Air makes this part of a soft gripper curl round fruit, and vacuum opens it. Datum: the front of its metal collar and the gripping side of its neck (x = 0, back at +x).

- Collar: opening 17.4 × 30.4 mm through a 2 mm lip. Behind it, a recess of 23.6 × 36.6 mm clamps a flange to 3 mm. A nozzle of 9.5 × 25.4 mm enters the neck at x = 5.2 to 14.7.
- A guard stands 3 mm before the gripping side, up to 17 mm high. Behind the finger a rounded rim comes as near as x = 26, up to 8.5 mm high. Screw heads on both sides begin 24 mm from the middle.
- It must press with 5 N at 66 mm, at 75 kPa, and survive 110 kPa and -50 kPa.
- Reach: no more than 100 mm.
- Wet fruit of 45 to 65 mm, 60 picks a minute, no marks.
- Food contact; -20 to +45 °C, washed at 80 °C.
- 600 a year.

Food contact, frost and hot washing point to silicone. I take Shore A 70, firm enough for a 2.1 mm wall, which is thin enough to strip off a core of three leaves.

The finger is 90 mm long. Behind a thick sole the back rises in a low swell and three crests. Air spreads these folds while the sole hardly stretches, so the finger curls toward the fruit. The troughs between them act as rings against ballooning and leave an air way about 9 mm high. At the crests it is about 43 mm broad, just inside the screw heads.

Under each crest the sole thickens to a ridge of 7 to 8 mm, a cross rib that also grips. I estimate 7 N at the last ridge at 75 kPa, still to be tested.

The neck is 17 × 30 mm. Its flange is 3 mm wide and moulded 3.75 mm thick, so the clamp squeezes it by a fifth.

The model, in CadQuery:

```python
"""Finger. Bellows actuator: air spreads its folds and it curls toward the thick sole; the troughs are rings that keep it from swelling."""

import math
import cadquery as cq

BEZEL_LIP = 2
ROOT_T, ROOT_B, ROOT_FACE_R, ROOT_BACK_R = 17, 30, 2, 6  # the finger's neck
LIP_W = 3
LIP_T = 3.75
FOLD_WALL, GRIP_WALL = 2.1, 5  # the sole is GRIP_WALL thick at the root; its solid ridges are cross ribs under the crests
MOUTH_R, MOUTH_FLARE = 1.5, 1.5  # the cavity's tight corners; its flare takes up the squeezed rubber
FOLDS = [  # the back: z, x and radius of each bend, negative where it is a crest
    (0, ROOT_T, 3),
    (10, 24, -5),  # root swell
    (17, 16, 1.5),
    (26.5, 36, -7.5),  # first crest
    (36, 17.5, 1.5),
    (46, 40, -7.5),  # second crest
    (56, 19, 1.5),
    (66, 39.5, -7.5),  # third crest
    (80.5, 17, 6),  # foot of the solid wedge
    (90, 5, 0),  # tip
]
RIDGES = [(-BEZEL_LIP, 0), (0, 0), (17, 1.5), (27, -2), (36, 3), (46, -0.5), (56, 4.5), (66, 1.5), (77, 6.5), (90, 3.5)]
SPLAY, SPLAY_Z = 4.5, FOLDS[2][0]  # the cavity's floor follows the sole's splay from the first trough on
SIDE_SWELL, SHOULDER_SWELL = 0.65, 0.5  # breadth and shoulder radius grow so much with each mm of a fold's height
WEDGE_T, TIP_B = 14, 27  # where the finger is thinner than WEDGE_T it narrows to its tip
OUTSIDE_SECTIONS, CAVITY_SECTIONS = 120, 90


def d_shape(x0, x1, breadth, face_r, back_r):
    """A finger's section: flat with tight corners at x0, round shouldered at x1."""
    return (
        cq.Sketch()
        .push([((x0 + x1) / 2, 0)])
        .rect(x1 - x0, breadth)
        .reset()
        .vertices("<X")
        .fillet(face_r)
        .reset()
        .vertices(">X")
        .fillet(back_r)
        .reset()
    )


def root_shape(grow, x=0.0):
    """The finger's neck, centred on x and grown all round."""
    half = ROOT_T / 2 + grow
    return d_shape(x - half, x + half, ROOT_B + 2 * grow, ROOT_FACE_R + grow, ROOT_BACK_R + grow)


def mouth_shape(grow, x=0.0):
    """The cavity in that neck, grown all round."""
    return d_shape(x - ROOT_T / 2 + GRIP_WALL - grow, x + ROOT_T / 2 - FOLD_WALL + grow,
                   ROOT_B - 2 * (FOLD_WALL - grow), MOUTH_R + grow, ROOT_BACK_R - FOLD_WALL + grow)


def fold_line(folds, wall, count):
    """Points (z, x) at even steps along the finger's back, or wall inside it: arcs, joined by straight flanks."""
    circles = [(z, x + radius, radius + wall) for z, x, radius in folds]
    line = cq.Workplane("XY").moveTo(-BEZEL_LIP, ROOT_T - wall).lineTo(0, ROOT_T - wall)
    for (z0, x0, r0), (z1, x1, r1) in zip(circles, circles[1:]):
        span = math.hypot(z1 - z0, x1 - x0)
        flank = math.atan2(x1 - x0, z1 - z0) - math.asin((r1 - r0) / span)
        s, c = math.sin(flank), math.cos(flank)
        line = (
            line.tangentArcPoint((z0 + r0 * s, x0 - r0 * c), relative=False)
            .lineTo(z1 + r1 * s, x1 - r1 * c)
        )
    path = line.wire().val()
    return [(p.x, p.y) for p in path.positions([k / count for k in range(count + 1)])]


def face_x(z):
    """The gripping face, which waves from one row of RIDGES to the next."""
    (z0, x0), (z1, x1) = next(pair for pair in zip(RIDGES, RIDGES[1:]) if round(z, 3) <= pair[1][0])
    return x0 + (x1 - x0) * (1 - math.cos(math.pi * (z - z0) / (z1 - z0))) / 2


def splay_x(z):
    return max(z - SPLAY_Z, 0) * math.tan(math.radians(SPLAY))


def fold_section(z, face, band, back, sole_b, breadth, face_r, back_r):
    """A section of the finger: the sole from face to band, and on it a fold with full cheeks and round shoulders."""
    sole, cheek = sole_b / 2, breadth / 2
    shoulder = back - back_r
    middle = (band + shoulder) / 2
    return (
        cq.Workplane("XY", origin=(0, 0, z))
        .moveTo(face, face_r - sole)
        .lineTo(face, sole - face_r)
        .tangentArcPoint((face + face_r, sole), relative=False)
        .lineTo(band, sole)
        .bezier([(middle, cheek), (shoulder, cheek)], includeCurrent=True)
        .tangentArcPoint((back, cheek - back_r), relative=False)
        .lineTo(back, back_r - cheek)
        .tangentArcPoint((shoulder, -cheek), relative=False)
        .bezier([(middle, -cheek), (band, -sole)], includeCurrent=True)
        .lineTo(face + face_r, -sole)
        .tangentArcPoint((face, face_r - sole), relative=False)
        .close()
        .val()
    )


def outside_section(z, back):
    face = face_x(z)
    full = min((back - face) / WEDGE_T, 1)
    rise = max(back - splay_x(z) - ROOT_T, -FOLD_WALL)
    sole_b = TIP_B + (ROOT_B - TIP_B) * full
    return fold_section(z, face, face + (splay_x(z) + GRIP_WALL - face) * full, back, sole_b, sole_b + SIDE_SWELL * rise * full,
                        ROOT_FACE_R * full, (ROOT_BACK_R + SHOULDER_SWELL * rise) * full)


def cavity_section(z, back):
    floor, rise = splay_x(z) + GRIP_WALL, back + FOLD_WALL - splay_x(z) - ROOT_T
    breadth = ROOT_B - 2 * FOLD_WALL + SIDE_SWELL * rise
    return fold_section(z, floor, floor + 1.5 * MOUTH_R, back, min(breadth, ROOT_B - 2 * FOLD_WALL), breadth,
                        MOUTH_R, ROOT_BACK_R - FOLD_WALL + SHOULDER_SWELL * rise)


def finger_outside():
    sections = [outside_section(z, back) for z, back in fold_line(FOLDS, 0, OUTSIDE_SECTIONS)]
    lip = (
        cq.Workplane("XY", origin=(0, 0, -BEZEL_LIP))
        .placeSketch(root_shape(LIP_W, ROOT_T / 2))
        .extrude(-LIP_T)
    )
    return cq.Workplane(obj=cq.Solid.makeLoft(sections)).union(lip)


def finger_cavity():
    sections = [cavity_section(z, back) for z, back in fold_line(FOLDS[:-1], FOLD_WALL, CAVITY_SECTIONS)]
    mouth = (
        cq.Workplane("XY", origin=(0, 0, -BEZEL_LIP - LIP_T))
        .placeSketch(
            mouth_shape(MOUTH_FLARE, ROOT_T / 2),
            mouth_shape(0, ROOT_T / 2).moved(cq.Location(cq.Vector(0, 0, LIP_T))),
        )
        .loft(ruled=True)
    )
    return mouth.union(cq.Workplane(obj=cq.Solid.makeLoft(sections)))


result = finger_outside().cut(finger_cavity())
```
